- Holds sensors, brake solenoid and a bearing above the motor of a robot joint. Positions are from the joint axis.
- Supports: four M3 posts on a 99 mm circle at 45°, 135°, 225° and 315°, below and above.
- Bearing for a 20 mm tube: 27 × 4 mm, with a rim 28.5 mm across and 0.8 mm thick on top.
- Two sensor boards, one on each face, at 270°, with their chips at 24.3 mm. Each has two M2 × 4 screws, 8 mm to either side of the chip: seen from the board's own face and looking outward, the left one is 6.5 mm farther out than the chip and the right one 10.5 mm. Its board is 1.6 mm thick and ends 14 mm beyond the chip. The lower one's leads must come up.
- Solenoid: M6 × 0.5 neck, 4.5 mm long, at 36 mm and 180°.
- A heat block, 12 × 26 mm, centred at x = 34.5, y = 17, with two M3 threads 16 mm apart. Its heat must reach the posts.
- Wires rise at 0° (18 mm wide, from 44 mm out) and at 108° (9 mm wide, from 40.3 mm out). Those at 108° are the motor's leads, which are there before the plate. Those at 0° are drawn in with their plugs once the joint is built.
- Room: 108 mm across. 18,000 a year.

A flat plate with holes and edge notches, 18,000 times a year, is a stamping. The bearing seat is bored afterwards, because it centres the tube. The M2 and M3 holes are drilled, because they are narrower than the sheet is thick, and the threads are tapped.

I use 5052 sheet, 4 mm thick. That is the bearing's width, it gives the solenoid's fine thread enough turns, and it leads the heat outward to the posts. The M2 screws reach 2.4 mm into it.

The disc is 107 mm across. The bearing drops in from above, and its rim lies in a 0.8 mm counterbore, so the top is flush and the height is fixed without a shoulder below.

The two sensor boards lie back to back at 270°. Their screw holes are staggered by 4 mm, so the four M2 threads don't meet. An 11 mm notch outside them lets the lower board's leads through.

Two more notches, 18 and 9 mm wide, pass the other wires. They are open at the edge, so the motor's leads slip in from the side as the plate goes down. The wires at 0° come later, when the room's wall closes their notch, and are threaded up through it with their plugs.

The part in CadQuery (millimetres):

```python
"""Large encoder plate."""

from math import cos, pi, radians, sin
import cadquery as cq

CLEAR = {3: 3.4}
PLATE = 4
SOLENOID_THREAD = 6
TUBE_PLAY = 0.01
BEARING_RIM_W = 0.8
POLE, TRACK_SPACING = 1.28, 3.6
READ_HEAD = (-4, 14, 10.5)
HEAD_HOLES = ((6.5, 8), (10.5, -8))
HEAT_AT = (34.5, 17)
HEAT_SCREW = 8

pillar_r, pillars = 49.5, (45, 135, 225, 315)
window = (18, 28, 10)
tube_bearing_r = 13.5
stator_r, stator_rim = 42.5, 2.2
pin_r, brake_at, leads_at, head_at = 36, 180, 108, 270
pole_pairs = 64

chip_r = pole_pairs * POLE / pi - TRACK_SPACING / 2
disc_r = pillar_r + 4
lead_r = stator_r - stator_rim - 2


def polar(r, angle):
    return r * cos(radians(angle)), r * sin(radians(angle))


# Angle, inner radius and width of the ways for the bus wires, the motor leads and the read head
notches = [
    (0, stator_r + 1.5, window[0]),
    (leads_at, lead_r + 2, 9),
    (head_at, chip_r + READ_HEAD[1] + 0.5, 11),
]

plate = cq.Workplane("XY").circle(disc_r).extrude(PLATE)
for angle, inner, width in notches:
    notch = (
        cq.Workplane("XY")
        .box(disc_r, width, PLATE, centered=(False, True, False))
        .edges("|Z")
        .fillet(2)
        .translate((inner, 0, 0))
        .rotate((0, 0, 0), (0, 0, 1), angle)
    )
    plate = plate.cut(notch)

pillar_screws = [polar(pillar_r, a) for a in pillars]
heat_screws = [(HEAT_AT[0], HEAT_AT[1] + y) for y in (HEAT_SCREW, -HEAT_SCREW)]
# The motor's head hangs under the encoder plate, and the output's lies on it.
head_threads = [(side * y, -(chip_r + x)) for side in (-1, 1) for x, y in HEAD_HOLES]

result = (
    plate.faces(">Z")
    .workplane(origin=(0, 0, PLATE))
    .cboreHole(2 * (tube_bearing_r + TUBE_PLAY), 2 * (tube_bearing_r + 1), BEARING_RIM_W)
    .pushPoints(pillar_screws + heat_screws)
    .hole(CLEAR[3])
    .pushPoints([polar(pin_r, brake_at)])
    .hole(SOLENOID_THREAD)
    .pushPoints(head_threads)
    .hole(2)
)
```
